Threaded mounting point on top of a cryopump's vacuum vessel, by which the pump can be held on a stand.
- The vessel's top is a 10 mm plate of 304 stainless. Each mounting point has a round seat there, 16.2 mm across and 1 mm deep, on a 128 mm radius at 45° to the port fittings.
- The stand uses M8 screws, square to the plate, which enter up to 10 mm.
- The plate must not be pierced: there is high vacuum beneath it.
- The joint to the plate is permanent and made from outside.
- The pump weighs 38.1 kg. If two of the four points carry it all, each takes 38.1 × 9.81 / 2 = 187 N, up or down.
- Indoor use, in sight on the machine.
- Four per pump, 1,200 a year.

A 10 mm deep M8 hole can't go into a 10 mm vacuum wall, so the thread has to stand on top of it. The boss is a 16 mm cylinder turned from 304 bar, and a weld round its foot joins it to the 304 plate. The 1 mm seat holds it in place for welding.

It is 12 mm high. The 6.8 mm tapping hole runs right through, and the thread takes the upper 10 mm, which leaves 2 mm below. An ordinary tap's lead is 2 to 3 turns long, 2.5 to 3.75 mm at M8's 1.25 mm pitch, and the plate closes the hole's lower end. So the boss is tapped before it is welded on, while the lead can run out at the foot. A bottoming tap, run in by hand after welding, clears the thread if heat has distorted it.

Around the M8 thread 4 mm of wall remains. The load is small: 187 N on the screw's 36.6 mm² is 5 MPa. The upper outside edge has a 1 mm chamfer.

The model, in CadQuery:

```python
"""Boss."""

import cadquery as cq

BOSS_D = 16
BOSS_H = 12
BOSS_THREAD_L = 10

boss = (
    cq.Workplane("XY")
    .circle(BOSS_D / 2)
    .extrude(BOSS_H)
    .faces(">Z")
    .chamfer(1)
    .cut(cq.Workplane("XY").circle(6.8 / 2).extrude(BOSS_H))
    .cut(cq.Workplane("XY", origin=(0, 0, BOSS_H - BOSS_THREAD_L)).circle(8 / 2).extrude(BOSS_THREAD_L))  # M8, for a stand
)

result = boss
```
